A robot's tilt drive runs through its forearm in a hollow shaft, at about 2,100 rpm and 12 N m at peak, with a second shaft of 16 mm turning freely inside. From its rear end forwards, the hollow shaft carries a keyed gear (bore 29.97 mm, 0 to 20.4), a 30 x 42 x 7 bearing (to 27.4), which alone fixes it lengthwise, a shrunk seal sleeve (to 137.4) and a sliding 30 x 42 x 7 bearing (631.4 to 638.4); at 644.4 to 658.4 it turns the wrist through a male spline of module 0.7 with 33 teeth, which must slide 1 mm either way. A 22 mm plastic bush, 15 long, sits inside behind the spline to steady the inner shaft when the wrist is off, and 300 a year are needed.

Drawn tube of 42CrMo4, 31 by 21 mm, is already nearly the part. It's cut to 659.4 mm and only its ends are worked: ground journals of 30 mm for the gear, sleeve and bearings, a keyseat, and a broached socket that is hardened against wear from sliding.

Strength doesn't set the size: 12 N m causes under 10 N/mm², even at the keyseat and the socket. The 21 mm bore clears the inner shaft by 2.5 mm all round. With 611 mm between bearings, the first bending resonance is π/2 × 9.4 mm × 5,170 m/s / (0.611 m)² = 204 Hz, or 12,000 rpm, far above the working speed.

The gear has a low key whose seat is only 1.9 mm deep, because the wall there is 4.5 mm. In front, a 22 mm bore runs 38 mm deep, with the bush at its floor. The socket is 16 mm deep for a 14 mm spline, and a groove behind it lets the broaching tool run out.

CAD program (CadQuery, mm):

```python
"""Drive tube."""

import math
import cadquery as cq

KEY_WIDTH, KEY_DEPTH = 5, 1.9  # for thin hubs and the walls of hollow shafts; depth in the shaft
FOREARM_LENGTH = 1025
SNOUT_FACE = -222
CARRIER_TOP = 37  # of the J4 reducer
WHEEL_BACK = -110  # y
BEARING_6806, BEARING_6902 = 7, 7  # widths
MODULE, TEETH, SPLINE_WIDTH, BACKLASH = 0.7, 33, 14, 0.1  # of the quill's spline
SPLINE_Y = 240
SPLINE_FLOAT = 1
SPLINE_LEAD, SLOT_RELIEF = 1.6, 2.5  # the chamfer on a spline and on its socket; the width of a groove in which a slotting tool runs out
TUBE_D, TUBE_BORE, TUBE_JOURNAL, TUBE_SEAT = 31, 21, 30, 22
BAR_CHAMFER = 0.8
J5_WHEEL_LIP, END_PLAY = 9.5, 0.1  # the lip lies between a seal and the inner shaft's bearing
WHEEL_LAND = 4  # behind its keyway a wheel is tight all round on its shaft, which keeps the grease in
INNER_BEARING = WHEEL_BACK - J5_WHEEL_LIP  # y of its back
TUBE_BACK = INNER_BEARING - BEARING_6902 - END_PLAY
SEAL_SLEEVE_END = SNOUT_FACE - CARRIER_TOP - 5  # y, past the seal in the J4 carrier
TUBE_LENGTH = FOREARM_LENGTH + TUBE_BACK - SPLINE_Y + SPLINE_FLOAT
STEADY_Y = 260
SHORT_KEY = 10
STEADY_SHOULDER = FOREARM_LENGTH + TUBE_BACK - STEADY_Y - BEARING_6806
SEAT_DEPTH = 38
JOURNALS = (0, TUBE_BACK - SEAL_SLEEVE_END), (STEADY_SHOULDER, TUBE_LENGTH)  # each from and to
SPLINE_TIP = MODULE * (TEETH + 2)
SOCKET_DEPTH = SPLINE_WIDTH + 2 * SPLINE_FLOAT
RELIEF_D = round(SPLINE_TIP + MODULE, 1)
PRESSURE_ANGLE = 20


def polar(radius, angle):
    return radius * math.cos(math.radians(angle)), radius * math.sin(math.radians(angle))


def flank(radius, backlash):
    """Half the angle that a tooth spans at that radius, in degrees."""
    alpha, pitch = math.radians(PRESSURE_ANGLE), MODULE * TEETH / 2
    there = math.acos(min(1, pitch * math.cos(alpha) / radius))
    return math.degrees((math.pi / 2 - backlash) / TEETH + math.tan(alpha) - alpha - math.tan(there) + there)


def spline_socket(hole):
    """The outline that is broached in a hole, for the teeth of a spline to slide in."""
    inside, outside = hole / 2 - 0.1, SPLINE_TIP / 2 + 0.2 * MODULE
    radii = [inside + (outside - inside) * k / 3 for k in range(4)]
    space = [(r, side * flank(r, -BACKLASH)) for side in (-1, 1) for r in radii[::-side]]
    return [polar(r, k * 360 / TEETH + angle) for k in range(TEETH) for r, angle in space]


# drawn stock along z from its back end
tube = (
    cq.Workplane("XY")
    .circle(TUBE_D / 2)
    .extrude(TUBE_LENGTH)
    .faces("<Z or >Z")
    .edges()
    .chamfer(BAR_CHAMFER)
    .cut(cq.Workplane("XY").circle(TUBE_BORE / 2).extrude(TUBE_LENGTH))
)

# ground journals
for start, end in JOURNALS:
    tube = tube.cut(
        cq.Workplane("XY", origin=(0, 0, start))
        .circle(TUBE_D)
        .circle(TUBE_JOURNAL / 2)
        .extrude(end - start)
    )

# a seat for a DIN 6885 A key, toward +x
key_floor = cq.Plane(
    origin=(TUBE_JOURNAL / 2 - KEY_DEPTH, 0, WHEEL_LAND + 9),
    xDir=(0, 0, 1),
    normal=(1, 0, 0),
)
tube = tube.cut(cq.Workplane(key_floor).slot2D(SHORT_KEY, KEY_WIDTH).extrude(TUBE_JOURNAL / 2))

# the bore in which the socket is broached, with a lead-in at its mouth
bush_seat = (
    cq.Workplane("XZ", origin=(0, 0, TUBE_LENGTH))
    .polyline([
        (0, 0),
        (0, -SEAT_DEPTH),
        (TUBE_SEAT / 2, -SEAT_DEPTH),
        (TUBE_SEAT / 2, -SPLINE_LEAD),
        (TUBE_SEAT / 2 + SPLINE_LEAD, 0),
    ])
    .close()
    .revolve(360, (0, 0, 0), (0, 1, 0))
)
tube = tube.cut(bush_seat)

# the relief groove, then the socket
relief = (
    cq.Workplane("XY", origin=(0, 0, TUBE_LENGTH - SOCKET_DEPTH - SLOT_RELIEF))
    .circle(RELIEF_D / 2)
    .extrude(SLOT_RELIEF)
)
socket = (
    cq.Workplane("XY", origin=(0, 0, TUBE_LENGTH))
    .polyline(spline_socket(TUBE_SEAT))
    .close()
    .extrude(-SOCKET_DEPTH)
)

result = tube.cut(relief).cut(socket)
```
